One shaft carries everything that turns in a servo motor: 35 N m peak, 2,000 rpm. Stations in mm from the mounting face, positive to the rear:

- -58 to 0: output end 32 k6, M12 centre thread; 1,500 N radial at -29.
- 1 to 8: lip seal for 35 mm.
- 12.5: bearing 35 x 17, inner ring 47 outside, fitted from the front and later pulled off there.
- 53 to 147: magnet core, bore 45, shrunk on from the rear; key 10 x 8 x 90.
- 165 to 211: brake hub, bore 32, 14 N m; key 10 x 8 x 40.
- Then a 1 mm shim and a bearing 30 x 16 at 212. An M30 x 1.5 nut, 9 high, clamps hub, shim and bearing.
- 240 to 277: tachometer hub, bore 14; key 5 x 5 x 28; then a 2.5 mm washer and an M12 x 1 nut, 6 high.
- Encoder end 10 mm, finishing at 311.

The bearings' middles are at 21 and 220. The rotor is balanced afterwards. 3,000 are needed yearly.

Parts go on from both ends, so the shaft steps up to one 50 mm collar at 43 to 53 mm, against which the core stops. I turn it from C45, which can be hardened locally for the seal, and grind the journals.

The load gives 377 N at the rear bearing. In the 34.4 mm groove behind the front bearing that makes 377 x 192.5 = 72.6 N m, or 18 MPa, far below what C45 bears.

The seal's track is 34.95 mm, so the front bearing passes over it without touching, and a 1 in 3 chamfer leads the lip on. Behind that bearing a 42 mm neck leaves the 47 mm inner ring standing proud for a puller. The core's seat is 45.06 mm for the shrink fit.

A 40 mm waist ends at 165 as the brake hub's shoulder. The brake's key lies opposite the core's, so their imbalances partly cancel. Relief grooves let the grinding wheel run out.

CAD program (build123d, mm):

```python
"""Shaft."""

import math
from build123d import *

PITCH = {2.5: 0.45, 3: 0.5, 4: 0.7, 5: 0.8, 6: 1, 8: 1.25, 10: 1.5, 12: 1.75}  # ISO coarse threads
TAP_DRILL = {2.5: 2.05, 3: 2.5, 4: 3.3, 5: 4.2, 6: 5, 8: 6.8, 10: 8.5, 12: 10.2}
DRILL_POINT = 140
LEAD = 0.5  # chamfer on the shaft's steps
LOCK_WASHERS = {4: (4.1, 7, 1.2), 5: (5.1, 8.8, 1.6), 8: (8.1, 12.7, 2), 12: (12.2, 18, 2.5)}  # DIN 7980: bore, outside, thickness
LOCK_T = {thread: sizes[2] for thread, sizes in LOCK_WASHERS.items()}
FRONT_BEARING, REAR_BEARING, SEAL = (35, 72, 17), (30, 62, 16), (35, 52, 7)  # 6207, 6206, DIN 3760
FRONT_BEARING_AT, REAR_BEARING_AT = 12.5, 212
SEAL_TRACK_D = SEAL[0] - 0.05  # the front bearing passes over it without touching
STACK_AT, SHEETS, SHEET_T = 60, 160, 0.5
STACK_L = SHEETS * SHEET_T
MAGNET_RINGS = 3
MAGNET_PITCH = 28
CORE_BORE = 45
END_RING_T = 5
CORE_L = MAGNET_RINGS * MAGNET_PITCH + 2 * END_RING_T
CORE_AT = STACK_AT + (STACK_L - CORE_L) / 2
BRAKE_HUB_L = 46
BRAKE_SEAT = 32
SHIM_T = 1
BRAKE_HUB_END = REAR_BEARING_AT - SHIM_T
LOCK_NUT = dict(thread=30, pitch=1.5, d=45, h=9, slot_w=5, slot_h=2)  # clamps bearing, shim and hub against the shaft's shoulder
HUB_AT = 240
HUB_L = 37
HUB_BORE = 14
END_D, END_L, END_THREAD = 32, 58, 28  # DIN 748 shaft end 32 k6, DIN 332 centre thread M12
SECOND_D, SECOND_END_AT = 10, 311  # second shaft end, for an encoder
NUT_D = 12
NUT_H = 6
RELIEF_W, RELIEF_H = 2, 0.3
JOURNAL_FIT = 0.01  # k5
SEAL_LEAD = 3  # the chamfer that the seal's lip passes is 1 in 3
BRAKE_SEAT_LEAD = 0.3  # its step is only 1 high
SHAFT_STEPS = {  # diameter, and where it ends
    "end": (END_D + JOURNAL_FIT, 0),
    "seal": (SEAL_TRACK_D, FRONT_BEARING_AT - RELIEF_W / 2),
    "front bearing": (FRONT_BEARING[0] + JOURNAL_FIT, FRONT_BEARING_AT + FRONT_BEARING[2]),
    "neck": (42, CORE_AT - 10),  # a puller gets behind the inner ring
    "collar": (50, CORE_AT),
    "core": (CORE_BORE + 0.06, CORE_AT + CORE_L),
    "waist": (40, BRAKE_HUB_END - BRAKE_HUB_L),
    "brake": (BRAKE_SEAT - 0.02, BRAKE_HUB_END - 1),
    "rear bearing": (REAR_BEARING[0] + JOURNAL_FIT, REAR_BEARING_AT + REAR_BEARING[2]),
    "lock nut": (LOCK_NUT["thread"], HUB_AT),
    "tacho": (HUB_BORE - 0.02, HUB_AT + HUB_L - RELIEF_W - 1),
    "tacho nut": (NUT_D, HUB_AT + HUB_L + LOCK_T[12] + NUT_H + 1.5),
    "second end": (SECOND_D, SECOND_END_AT),
}
SHAFT_GROOVES = [  # floor diameter, start, width
    (END_D - 2 * RELIEF_H, -RELIEF_W, RELIEF_W),
    (FRONT_BEARING[0] - 2 * RELIEF_H, FRONT_BEARING_AT - RELIEF_W, RELIEF_W),
    (FRONT_BEARING[0] - 2 * RELIEF_H, SHAFT_STEPS["front bearing"][1] - RELIEF_W, RELIEF_W),
    (BRAKE_SEAT - 2 * RELIEF_H, SHAFT_STEPS["waist"][1], RELIEF_W),
    (LOCK_NUT["thread"] - 2.3, SHAFT_STEPS["rear bearing"][1] - 1, 3),
    (NUT_D - 1.6, SHAFT_STEPS["tacho"][1], RELIEF_W),
]
CORE_KEY = dict(b=10, h=8, l=90, at=CORE_AT + CORE_L / 2, floor=17.5, top=25.8, angle=0)
BRAKE_KEY = dict(b=10, h=8, l=40, at=187.5, floor=11, top=19.3, angle=180)
TACHO_KEY = dict(b=5, h=5, l=28, at=257, floor=4, top=9.3, angle=0)
UNDER_TOP = (Align.CENTER, Align.CENTER, Align.MAX)


def tan(degrees):
    return math.tan(math.radians(degrees))


def polar(radius, degrees):
    return radius * math.cos(math.radians(degrees)), radius * math.sin(math.radians(degrees))


def outline(corners, plane=Plane.XY):
    """A face through corners (u, v), rounded where a corner has a radius as its third number."""
    with BuildSketch(plane) as face:
        with BuildLine():
            FilletPolyline(*[c[:2] for c in corners], radius=[c[2] if len(c) > 2 else 0 for c in corners], close=True)
        make_face()
    return face.sketch


def section(corners):
    """The same in (radius, z), to be revolved."""
    return outline(corners, Plane.XZ)


def outside(contour, far=200):
    """What a tool takes off beyond a turned contour."""
    return section(contour + [(far, contour[-1][1]), (far, contour[0][1])])


def inside(contour):
    """The face between a contour and the axis; revolved, it is the shaft's solid body."""
    return section(contour + [(0, contour[-1][1]), (0, contour[0][1])])


def drill_depth(thread, depth):
    return depth + 2 * PITCH[thread]


def drilled(d, depth, point=DRILL_POINT):
    """A blind hole down from z = 0, with the drill's point."""
    with BuildPart() as hole:
        revolve(section([(0, 0), (d / 2, 0), (d / 2, -depth), (0, -depth - d / 2 / tan(point / 2))]), Axis.Z)
    return hole.part


def tapped(thread, depth, drill=None):
    """A blind tapped hole down from z = 0."""
    with BuildPart() as hole:
        add(drilled(TAP_DRILL[thread], drill or drill_depth(thread, depth)))
        Cylinder(thread / 2, depth, align=UNDER_TOP)
    return hole.part


def facing_front(z):
    """Places a hole in a face that looks toward the drive end."""
    return Location((0, 0, z), (0, 180, 0))


def radial(radius, degrees, z):
    """A place on a round wall: its z points outward, its x along the motor."""
    return Location(Plane((*polar(radius, degrees), z), x_dir=(0, 0, 1), z_dir=(*polar(1, degrees), 0)))


def shaft_contour(more=lambda step: 0):
    """The shaft's outline in (radius, z), with a chamfer on each step."""
    points, start, radii = [], -END_L, [0] + [d / 2 + more(step) for step, (d, _) in SHAFT_STEPS.items()] + [0]
    for (step, (_, end)), before, r, after in zip(SHAFT_STEPS.items(), radii, radii[1:], radii[2:]):
        lead = (BRAKE_SEAT_LEAD if step == "brake" else LEAD) + more(step)
        points += [(max(r - lead, before), start), (r, start + lead * (SEAL_LEAD if step == "seal" else 1))] if before < r else [(r, start)]
        points += [(r, end - lead), (max(r - lead, after), end)] if after < r else [(r, end)]
        start = end
    return list(dict.fromkeys(points))


CENTRE_D, END_CENTRE_D = 4, 14  # centre holes, 60 degrees

with BuildPart() as shaft:
    revolve(inside(shaft_contour()), Axis.Z)
    for d, start, width in SHAFT_GROOVES:
        revolve(outside([(d / 2, start), (d / 2, start + width)]), Axis.Z, mode=Mode.SUBTRACT)
    for key in (BRAKE_KEY, CORE_KEY, TACHO_KEY):
        with BuildSketch(Plane(radial(key["floor"], key["angle"], key["at"]))):
            SlotOverall(key["l"], key["b"])
        extrude(amount=key["h"], mode=Mode.SUBTRACT)
    with Locations(facing_front(-END_L)):
        add(tapped(12, END_THREAD), mode=Mode.SUBTRACT)
        Cone(0, END_CENTRE_D / 2, END_CENTRE_D / 2 / tan(30), align=UNDER_TOP, mode=Mode.SUBTRACT)
    with Locations((0, 0, SECOND_END_AT)):
        Cone(0, CENTRE_D / 2, CENTRE_D / 2 / tan(30), align=UNDER_TOP, mode=Mode.SUBTRACT)

result = shaft.part
```
